Design the front cover for the left part of a mains rack unit, from its side at x −215.9 mm to a removable module that begins at x 47.2; x runs from the unit's middle, v from mid height (±21.85), depth from the face. A 1.2 mm steel wall 8 mm deep offers 3.6 mm holes at x −190, −135 and 32, 5 × 3 mm slots at 22 and −162, all at v 0, and a 132 × 29 opening at x −51, through which the cover carries a lamp board, its face 17.7 deep, by holes at x −111 and 9, v ±8. It shows light pins (3 mm: x −63.3 + 6.4i, v ±11.2 for i 0–3, then ±8.6, ±6, ±3.4, and 0 for i 7–10; 2 mm: −69.7, ±6.4) without stray light between groups split at v 0 and x −66.5, −40.9 and −21.7, guides a 10.6 mm key at −98, 0, and holds the module's tongue, 3 × 24 × 2 mm, which lies against the steel wall at v 0. Yearly need: 4,000.

Lamps, key, board and tongue all need places on one piece, which suits an injection moulding in flame-retardant PC-ABS. The face is 2 mm thick, with a drafted rim that reaches back to the steel wall.

Two pegs locate it. The one at x 22 fills its slot both ways with less than 0.2 mm a side; the one at −162 fits only in height, so a difference in length cannot jam it. Three 7 mm stubs take heat-set M3 inserts, screwed from behind, so no screw shows.

Four bosses reach through the opening to the lamp board. Round stubs and bosses the face is thinned to 1.5 mm against sink marks, and 1.3 mm ribs tie them to the rim. Black baffles of the same thickness run between the lamp groups to 1.3 mm from the board. Pins and key have 0.2 mm of play a side. A notch in the right rim takes the tongue, also with 0.2 mm of play.

CAD program (FreeCAD, mm):

```python
"""Fascia, lying face up: x and y are the brief's x and v, the face is at z = 0 and depth runs toward -z."""

import math

import FreeCAD as App
import Part
from FreeCAD import Vector

W = 431.8
H = 43.7
MID = H / 2
FRONT = 8  # depth of the front mouldings; the steel begins behind them
WALL, DRAFT, PIN_DRAFT, RIB = 2, 1, 0.5, 1.3
SEAMS, SEAM_GAPS = (47, 201.5), (0.4, 1)  # at the module's left and right ends; this cover meets the first
CORNER_R, SEAM_R, EDGE_R = 2.4, 0.8, 0.6
PLAY = 0.2  # a side, round all that passes through the front
PCB_Z = -17.7  # face of the lamp board
BOSS_D, PILOT = 5.8, 2.4  # for tapping screws 2.9
MOAT_W, MOAT_Z = 1, -1.5  # the wall is thinned round each boss and under its bore, against sink marks
STUB_D = 7
INSERT_D = 4
STUBS = [(-190, 0), (-135, 0), (32, 0)]
SLOT, PEG_Z = (5, 3), -11  # slots in the front wall, and how far what enters them reaches
PEGS = [(22, 0), (-162, 0)]  # the first places the fascia both ways, the second in height
TONGUE = (3, 24)
KEY_D = 10.6
SOURCE_KEY = (-98, 0)
DOT_X, DOT_PITCH, DOT_V, DOT_FALL = -63.3, 6.4, 11.2, 2.6
BRANCH = [(DOT_X + i * DOT_PITCH, DOT_V - DOT_FALL * max(i - 3, 0)) for i in range(7)]
TRUNK = [(DOT_X + i * DOT_PITCH, 0) for i in range(7, 11)]
CHOICE = [(DOT_X - DOT_PITCH, s * 6.4) for s in (1, -1)]
PATH_DOTS = {3: [(x, s * v) for s in (1, -1) for x, v in BRANCH] + TRUNK, 2: CHOICE}  # by diameter
FOOT_Z = PCB_Z + 1.3
CHOICE_END, INPUT_END, FEED_END = (DOT_X + i * DOT_PITCH for i in (-0.5, 3.5, 6.5))
PATH_BAFFLES = [(-74, 0, FEED_END, 0), (FEED_END, -8, FEED_END, 8), *[(x, s * 4, x, s * 14) for x in (CHOICE_END, INPUT_END) for s in (-1, 1)]]
LED_BOSSES = [(x, v) for x in (-111, 9) for v in (-8, 8)]
FASCIA_SPAN = (-W / 2, SEAMS[0] - SEAM_GAPS[0] / 2, CORNER_R, SEAM_R)  # left and right end, and their corner radii
RIM_V = MID - WALL / 2


def drafted(d, h, draft, base):
    return Part.makeCone(d / 2, d / 2 - h * math.tan(math.radians(draft)), h, base)


def ribs(lines, end):
    """Drafted walls along (x0, v0, x1, v1), from the back of the face to a level; a line that has breadth gives a block."""
    walls = []
    h = MOAT_Z - end
    inset = h * math.tan(math.radians(PIN_DRAFT))
    for x0, v0, x1, v1 in lines:
        a = (abs(x1 - x0) or RIB) / 2
        b = (abs(v1 - v0) or RIB) / 2
        wall = Part.makeWedge(-a, 0, -b, -b + inset, -a + inset, a, h, b, b - inset, a - inset)
        wall.rotate(Vector(0, 0, 0), Vector(1, 0, 0), -90)  # narrow end down
        wall.translate(Vector((x0 + x1) / 2, (v0 + v1) / 2, MOAT_Z))
        walls.append(wall)
    return walls


def rounded_outline(left, right, half, left_r, right_r, z, inset):
    """Rectangle with rounded corners at a level, drawn in by an inset."""
    left, right, half = left + inset, right - inset, half - inset
    left_r, right_r = left_r - inset, right_r - inset
    up = Vector(0, 0, 1)
    return Part.Wire([
        Part.makeLine(Vector(left + left_r, -half, z), Vector(right - right_r, -half, z)),
        Part.makeCircle(right_r, Vector(right - right_r, -half + right_r, z), up, 270, 360),
        Part.makeLine(Vector(right, -half + right_r, z), Vector(right, half - right_r, z)),
        Part.makeCircle(right_r, Vector(right - right_r, half - right_r, z), up, 0, 90),
        Part.makeLine(Vector(right - right_r, half, z), Vector(left + left_r, half, z)),
        Part.makeCircle(left_r, Vector(left + left_r, half - left_r, z), up, 90, 180),
        Part.makeLine(Vector(left, half - left_r, z), Vector(left, -half + left_r, z)),
        Part.makeCircle(left_r, Vector(left + left_r, -half + left_r, z), up, 180, 270),
    ])


def front_body(left, right, left_r, right_r):
    """The solid outside of one length of the front."""
    slope = math.tan(math.radians(DRAFT))
    edge = EDGE_R / 2
    edge_z = -edge * math.cos(math.radians(DRAFT))  # the chamfer is measured along the drafted side
    levels = [(-FRONT, 0), (edge_z, (FRONT + edge_z) * slope), (0, FRONT * slope + edge)]
    outlines = [rounded_outline(left, right, MID, left_r, right_r, z, inset) for z, inset in levels]
    return Part.makeLoft(outlines, True, True)


def front_shell(span, stubs, bosses, walls):
    """That body cored out, with stubs for inserts, bosses for a board, and the walls that tie them to the rim."""
    left, right = span[:2]
    posts = [(at, STUB_D, INSERT_D, -FRONT) for at in stubs] + [(at, BOSS_D, PILOT, PCB_Z) for at in bosses]
    gap = WALL - 0.2
    depth = FRONT - WALL
    core = Part.makeLoft([
        rounded_outline(left + gap, right - gap, MID - gap, 1, 1, z, inset)
        for z, inset in ((-FRONT, 0), (-WALL, depth * math.tan(math.radians(DRAFT))))
    ], True, True)
    shell = front_body(*span).cut(core)

    moats, pins, bores = [], [], []
    for at, outside, bore, end in posts:
        base = Vector(*at, end)
        moats.append(Part.makeCylinder(outside / 2 + MOAT_W, MOAT_Z - end, base))
        pins.append(drafted(outside, MOAT_Z - end, -PIN_DRAFT, base))
        bores.append(drafted(bore, MOAT_Z - end, PIN_DRAFT, base))
    shell = shell.cut(moats)
    shell = shell.multiFuse(pins + walls).removeSplitter()
    return shell.cut(bores)


def dot_holes(dots):
    return [
        Part.makeCylinder(d / 2 + PLAY, WALL, Vector(x, v, -WALL))
        for d, places in dots.items()
        for x, v in places
    ]


ties = [(x, -RIM_V, x, RIM_V) for x, _ in STUBS + PEGS] + [(x, v, x, math.copysign(RIM_V, v)) for x, v in LED_BOSSES]
(x, _), u, v = PEGS[0], (SLOT[0] - PLAY) / 2, (SLOT[1] - PLAY) / 2
pegs = [(x - u, 0, x + u, 0), *[(x, -v, x, v) for x, _ in PEGS]]
fascia = front_shell(FASCIA_SPAN, STUBS, LED_BOSSES, ribs(ties, -FRONT) + ribs(pegs, PEG_Z) + ribs(PATH_BAFFLES, FOOT_Z))

# for the module's tongue
tongue_v = TONGUE[1] + 2 * PLAY
fascia = fascia.cut(Part.makeBox(2 * TONGUE[0], tongue_v, WALL + PLAY, Vector(SEAMS[0] - TONGUE[0], -tongue_v / 2, -FRONT)))

key_hole = Part.makeCylinder(KEY_D / 2 + PLAY, WALL, Vector(*SOURCE_KEY, -WALL))
fascia = fascia.cut(dot_holes(PATH_DOTS) + [key_hole])

result = fascia.removeSplitter()
Part.show(result)
```
